Needed: one side of the handle of a folding barber's razor, 50,000 a year. Measure from the pivot axis at (0, 0), with the butt towards -x; mm.

1. Pivot: a 3.0 mm post reaches 2.1 mm into the wood from inside, and must end below the washer. A 5 mm washer and a 4 mm screw head, 2.1 mm high together, must not stand out. They press with 50 N.
2. End rivet at (-107, 0): a 2.5 mm tube inside, and a head 4 mm across and 0.8 mm high, to lie flush.
3. A 7 mm washer rubs on the inner face round the pivot. A spacer is glued to that face at the butt, behind x = -98.
4. Folded, the blade's edge runs from (-98, -4.2) to (-61, -7.4) and must be well covered.
5. A locking clip lies above the handle's back. Its lower edge runs from (-102, 7.0) to (-62, 3.6); stay clear of it.
6. A finger ring begins 17 mm beyond the pivot.
7. Thickness at most 5.9 mm.
8. Natural, dark material that stands water, soap and alcohol wipes.

Covering the edge while clearing the clip gives this scale its bent shape. The back is hollowed with a 300 mm radius and passes about 1.6 mm below the clip. The belly bulges with a 230 mm radius and covers the edge by about 4 mm.

The material is birch laminate dyed black through its thickness, so sanding exposes no pale wood. It is oiled against water.

It is routed from sheet. The inner face stays flat for the washer and the glue, and all other work is done from outside in one set-up.

The thickness is 5 mm. The pivot seat is 5.2 mm wide and 2.2 mm deep, which sinks the screw head and leaves 2.8 mm of wood under it. The rivet seat is 0.8 mm deep, so that head lies flush. The holes are 3.1 and 2.6 mm, 0.1 mm over post and tube, so these line up the handle at assembly.

A crown 3.8 mm wide with a 1.5 mm edge radius runs all round for the hand.

CAD program (CadQuery, mm):

```python
"""Front scale."""

from math import sqrt, tan
import cadquery as cq

SCALE_T, RIVET_X = 5, -107
HANDLE_CORNERS = [  # x, y, radius: from the butt along the belly to the pivot end, and home along the back
    (-113.3, 6.5, 5.2), (-114.6, -4.7, 6.2), (-54, -17.5, 230), (11.7, -3.4, 6.2), (12, 6.3, 4), (-47.5, 0, 300)]
CROWN_W, CROWN_R, EDGE_R = 3.8, 6, 1.5
WALL_H = SCALE_T - CROWN_R + sqrt((CROWN_R - EDGE_R) ** 2 - (CROWN_W - EDGE_R) ** 2)
PIVOT_SEAT_D, PIVOT_SEAT_H, RIVET_SEAT_D = 5.2, 2.2, 4.2
POST_HOLE, RIVET_HOLE = 3.1, 2.6
RIVET_HEAD_H = 0.8


def rounded(corners):
    """A closed outline from corners (x, y, radius)."""
    arcs = []
    for i, (x, y, radius) in enumerate(corners):
        corner = cq.Vector(x, y)
        before = (cq.Vector(*corners[i - 1][:2]) - corner).normalized()
        after = (cq.Vector(*corners[(i + 1) % len(corners)][:2]) - corner).normalized()
        setback = radius / tan(before.getAngle(after) / 2)
        arcs.append((corner + before * setback, corner + after * setback))
    shape = cq.Workplane("XY").moveTo(arcs[-1][1].x, arcs[-1][1].y)
    for start, end in arcs:
        shape = shape.lineTo(start.x, start.y).tangentArcPoint((end.x, end.y), relative=False)
    return shape.close()


outline = rounded(HANDLE_CORNERS)
path = outline.val()
along = path.tangentAt(0)
blend = cq.Vector(EDGE_R, WALL_H) + cq.Vector(EDGE_R - CROWN_W, WALL_H - SCALE_T + CROWN_R).normalized() * EDGE_R
crown = (
    cq.Workplane(cq.Plane(origin=path.positionAt(0), xDir=cq.Vector(0, 0, 1).cross(along), normal=along))
    .moveTo(CROWN_W, SCALE_T)
    .lineTo(CROWN_W, 0)
    .lineTo(0, 0)
    .lineTo(0, WALL_H)
    .tangentArcPoint((blend.x, blend.y), relative=False)
    .tangentArcPoint((CROWN_W, SCALE_T), relative=False)
    .close()
    .sweep(cq.Workplane(obj=path))
)
core = outline.offset2D(-CROWN_W).extrude(SCALE_T)
wood = (
    crown.union(core)
    .faces(">Z")
    .workplane(origin=(0, 0, 0))
    .pushPoints([(0, 0)])
    .cboreHole(POST_HOLE, PIVOT_SEAT_D, PIVOT_SEAT_H)
    .pushPoints([(RIVET_X, 0)])
    .cboreHole(RIVET_HOLE, RIVET_SEAT_D, RIVET_HEAD_H)
)

result = wood
```
